Please design the spring that takes the rope back into a recoil starter. It works between a fixed post and a rope reel round it. Radii are from the shaft axis.

- The post's foot has a radius of 13.5 mm. It offers a round nose of 1.35 mm radius, centred at radius 12.2, that the spring can hook on.
- The reel's pocket has a radius of 33.0 mm and is 5.3 mm deep. Its wall has a window, and beside it a rounded end 3 mm thick, centred at radius 34.5, to pull on.
- The reel turns four turns anticlockwise, seen from the engine, as the rope is drawn.

The rope leaves at radius 32 at the start and 29 at the end. At home the spring must hold the rope with 2 to 6 N, and it must never go solid. It lives greased but unsealed, for 10,000 starts. Quantity: 200,000 a year.

Four turns of travel with a light pull call for a long, thin strip. I take hardened and tempered spring steel, 0.5 × 5 mm, fed through a coiler. The 5 mm width leaves 0.3 mm in the pocket.

The strip is about 2,490 mm long and lies in 16 turns at home, as drawn; the coiler makes it with 12. Wound four turns from its free coil, it gives 210,000 × 0.052 × 25.1 / 2,490 = 110 N mm, or 3.5 N at radius 32. At full stroke the torque doubles and the stress reaches about 1,060 MPa. The spring then makes 20 turns; packed solid on the foot it would make 21.1, so one turn is spare.

The spiral runs anticlockwise from the inside outward, so the pull tightens it. The inner end is an open half-circle hook that drops over the post's nose. The outer end bends back through the window round the wall's rounded end, with a short tail.

The part in OpenSCAD (millimetres):

```openscad
// Rewind spring, drawn as it lies at home in the starter, wound four turns from its free coil.

$fn = 192;

t = 0.5;
w = 5;
eye = 1.7;
curl = 180;
hook = 2;
tail = 10;
radii = [13.8, 13.9, 14.7, 16, 17.5, 19, 20.3, for (k = [0:25]) 21.3 + 0.45 * k];

eye_at = radii[0] - eye;
stub_at = radii[len(radii) - 1] + hook;

// [radius, angle] of each bend from the inside outward: the eye, the half turns, then the hook and its tail the other way.
spring_bends = [
    [eye, curl],
    for (i = [0:len(radii) - 2]) [(radii[i] + radii[i + 1]) / 2, 180],
    [hook, -180],
    [stub_at + hook, -tail]
];

function polar(radius, angle) = radius * [cos(angle), sin(angle)];

function reverse(points) = [for (i = [len(points) - 1:-1:0]) points[i]];

// The points along one side of the strip from bend i on, starting at point and heading along way.
function bend_points(side, point, way, i = 0) =
    i == len(spring_bends) ? [point] :
    let (
        angle = spring_bends[i][1],
        turn = sign(angle),
        r = spring_bends[i][0] + turn * side,
        centre = point + polar(r, way + 90 * turn),
        from = way - 90 * turn,
        steps = ceil($fn * abs(angle) / 360)
    )
    concat(
        [for (k = [0:steps - 1]) centre + polar(r, from + angle * k / steps)],
        bend_points(side, centre + polar(r, from + angle), way + angle, i + 1)
    );

// One side of the strip, from the eye to the end of the tail.
function side_points(side) =
    bend_points(side, [eye_at, 0] + polar(eye + side, -curl), 90 - curl);

inner = side_points(-t / 2);
outer = reverse(side_points(t / 2));

linear_extrude(height = w)
    polygon(concat(inner, outer));
```
